Design the lower end of a screw-driven lifter that raises and lowers a plasma torch; 500 are needed a year. Taking the screw's axis at the level where the lift block lands as datum, the part holds two 10 mm guide rods at 28 mm to either side, which end 8 mm down, and a 625 bearing (16 mm outside, 5 mm high) whose top is level with the datum and whose 5 mm journal reaches 6 mm down. A back plate lies 15 mm behind the axis, with M4 screw holes 17 mm to either side and 6 mm down, a sheet cover touches at 42.5 mm to either side, with M3 holes 7 mm forward and 6 mm down, the block above is 82 x 26 mm about the axis, the torch's plate passes 26 mm in front with 5 mm high screw heads on its back, and the screw can press down with 250 N.

Rods and screw must stay parallel or the lift block binds, so the seats for both rods and the bearing are bored in one set-up, in a block milled from 6061.

- **Bearing seat:** 5 mm deep, over a 12 mm through hole. The outer ring stands on the ledge that is left, and the journal's end turns free. The thrust gives 250 / (π/4 × (16² − 12²)) = 2.8 MPa there.
- **Rod seats:** 8 mm deep in 12 mm of thickness, so 4 mm remains as a floor for the rods.
- **Fixing:** two M4 threads in the back lie between bearing and rods. The thrust acts 15 mm in front of the plate and tips the foot over its edge: 250 × 15 / 6 = 625 N, or 313 N a screw.
- **Outline:** 85 x 28 mm. The front is flush with the lift block's, so the block lands on solid metal, and 13 mm stays free to the torch's plate, 8 mm to its screw heads.
- **Sides:** an M3 thread in each takes the cover.

The part in CadQuery (millimetres):

```python
"""Lifter foot. The origin lies on the screw's axis at the underside, 12 mm below the brief's datum; y points to the back plate."""

import cadquery as cq

RIGHT = (1, 0, 0)
REAR = (0, 1, 0)
BOTH = (-1, 1)
PITCH = {2: 0.4, 3: 0.5, 4: 0.7, 5: 0.8, 6: 1}
LEAD_IN = 0.5
BEARING_PRESS = 0.006
FOOT_BEARING = 16
BEARING_W = 5
LIFTER_W = 85
LIFTER_BASE_T = 6
LIFTER_FOOT_T = 12
LIFT_Y, LIFT_ROD_X, LIFT_ROD_D = -21, 28, 10
FOOT_LIP_BORE = 12
BLOCK_D = 26
BLOCK_FRONT = LIFT_Y - BLOCK_D / 2
END_SCREW_X, COVER_SCREW_Y = 17, -28


def core_hole(d):
    return round(d - PITCH[d], 2)


def tapped(body, d, depth, plane, points):
    """Blind threads; the core hole goes three pitches further."""
    return (
        body.copyWorkplane(cq.Workplane(plane))
        .pushPoints(points)
        .hole(d, depth)
        .pushPoints(points)
        .hole(core_hole(d), depth + 3 * PITCH[d])
    )


def seat(body, d, depth, top, points):
    """Bores with a lead-in, for what is pressed or pushed in."""
    return (
        body.copyWorkplane(cq.Workplane("XY", origin=(0, 0, top)))
        .pushPoints(points)
        .cskHole(d, d + 2 * LEAD_IN, 90, depth)
    )


def lifter_end(front, thick):
    """The block about the screw's axis, with the threads for back plate and cover."""
    back = -LIFTER_BASE_T - LIFT_Y
    depth = back - (front - LIFT_Y)
    body = cq.Workplane("XY", origin=(0, back - depth / 2, 0)).box(
        LIFTER_W, depth, thick, centered=(True, True, False)
    )
    rear_face = cq.Plane((0, back, thick / 2), RIGHT, REAR)
    body = tapped(body, 4, 8, rear_face, [(s * END_SCREW_X, 0) for s in BOTH])
    for s in BOTH:
        side = cq.Plane((s * LIFTER_W / 2, COVER_SCREW_Y - LIFT_Y, thick / 2), REAR, (s, 0, 0))
        body = tapped(body, 3, 6, side, [(0, 0)])
    return body


foot = lifter_end(BLOCK_FRONT, LIFTER_FOOT_T)
foot = seat(foot, LIFT_ROD_D, 8, LIFTER_FOOT_T, [(s * LIFT_ROD_X, 0) for s in BOTH])
foot = seat(foot, FOOT_BEARING - BEARING_PRESS, BEARING_W, LIFTER_FOOT_T, [(0, 0)])  # seat of the 625 bearing
foot = foot.pushPoints([(0, 0)]).hole(FOOT_LIP_BORE)

result = foot
```
